Please design the outer closure of a transformer's oil drain. A screwed spindle shuts off the oil; your part is the second seal behind it. It goes on and off by hand, at about 2 N m, and carries our M16 x 1.5 sampling plug. The plug's shank reaches 11.8 mm in from its seat, and its seal is 30 mm across.

Count from the mouth of the drain's neck, outward positive. The neck is 47.9 mm across, with a 44 x 2.5 mm O-ring at -4. An M52 x 2 outside thread runs from -26 to -14, and a 70 mm shoulder stands at -30. The shut spindle ends at +14 in a hexagon 24 mm across flats.

If the spindle leaks, the oil behind your part is at up to 40 kPa. The unit stands outdoors from -25 to +40 °C, and we build 300 a year with one drain each.

A hand-tightened cap should not rely on torque for its seal. I therefore seal on the O-ring round the neck: a 48 mm bore leaves its 2.5 mm cord 2 mm, a squeeze of 20%. The cap then stops metal to metal on the neck's mouth, and its open end stays 4 mm clear of the shoulder.

Ahead of that bore, a cone from 50.4 to 48 mm leads the ring in, which stands 49 mm across before it is squeezed.

Beyond the mouth, a room 34 mm across and 15 deep clears the shut spindle's end by 1 mm. The outer boss is 48 mm across, so the plug's seal has a full flat seat, and the plug's thread runs through 13 mm of metal.

All of this is round, so the cap is turned from aluminium 6061-T6 and painted. A leak at 40 kPa pushes on it with only 0.04 x 1,810 = 72 N. The body is 62 mm across, which a hand can grip, with a 68 mm band at the open end.

The model, in build123d:

```python
"""Drain cap. z counts outward, and the mouth of the drain's neck lies at z = 54."""

from build123d import *

DRAIN_R = 35
DRAIN_CAP_Z = 28
DRAIN_CAP_R = 31
DRAIN_SHOULDER = 75
DRAIN_END = 82
DRAIN_ROOM = 34
DRAIN_NECK = 48
DRAIN_MOUTH = 54
DRAIN_CAP_FLOOR = 69
DRAIN_THREAD = 52
DRAIN_THREAD_END = 40
DRAIN_PITCH = 2
PLUG_THREAD = 16
RELIEF_DEPTH = 1.5
RECESS_DEPTH = 0.3
MOUTH_CHAMFER = 0.4


class Bevel(float):
    """The size of a chamfer, in the place of a corner's radius."""


MOUTH = Bevel(MOUTH_CHAMFER)


def outline(points, plane=Plane.XY):
    """A closed outline through (u, v), or (u, v, size) where the corner is rounded or chamfered."""
    with BuildSketch(plane) as s:
        Polygon(*[p[:2] for p in points], align=None)
        for u, v, size in (p for p in points if len(p) == 3):
            (chamfer if isinstance(size, Bevel) else fillet)(s.vertices().sort_by_distance((u, v, 0))[0], float(size))
    return s.sketch


def half_section(points):
    """The (r, z) outline of a round piece."""
    return outline(points, Plane.XZ)


def relief(r, start, end, depth=RELIEF_DEPTH):
    """The floor of the groove in which an outside thread of radius r runs out."""
    return [(r - depth, start), (r - depth, end)]


def recess(r, start, end):
    """The same for an inside thread."""
    return relief(r, start, end, -RECESS_DEPTH)


z, thread, plug, room, neck = DRAIN_CAP_Z, DRAIN_THREAD / 2, PLUG_THREAD / 2, DRAIN_ROOM / 2, DRAIN_NECK / 2
band, run_out = DRAIN_R - 1, DRAIN_THREAD_END + 2 * DRAIN_PITCH
outside = [(band, z, 1.5), (band, z + 10, 2), (DRAIN_CAP_R, z + 10), (DRAIN_CAP_R, DRAIN_SHOULDER, 3), (neck, DRAIN_SHOULDER), (neck, DRAIN_END, 2)]
inside = [(plug, DRAIN_END, MOUTH), (plug, DRAIN_CAP_FLOOR), (room, DRAIN_CAP_FLOOR), (room, DRAIN_MOUTH), (neck, DRAIN_MOUTH), (neck, run_out + 3), (neck + 1.2, run_out),
          *recess(thread, run_out, DRAIN_THREAD_END), (thread, DRAIN_THREAD_END), (thread, z, MOUTH)]
with BuildPart() as p:
    revolve(half_section(outside + inside), Axis.Z)

result = p.part
```
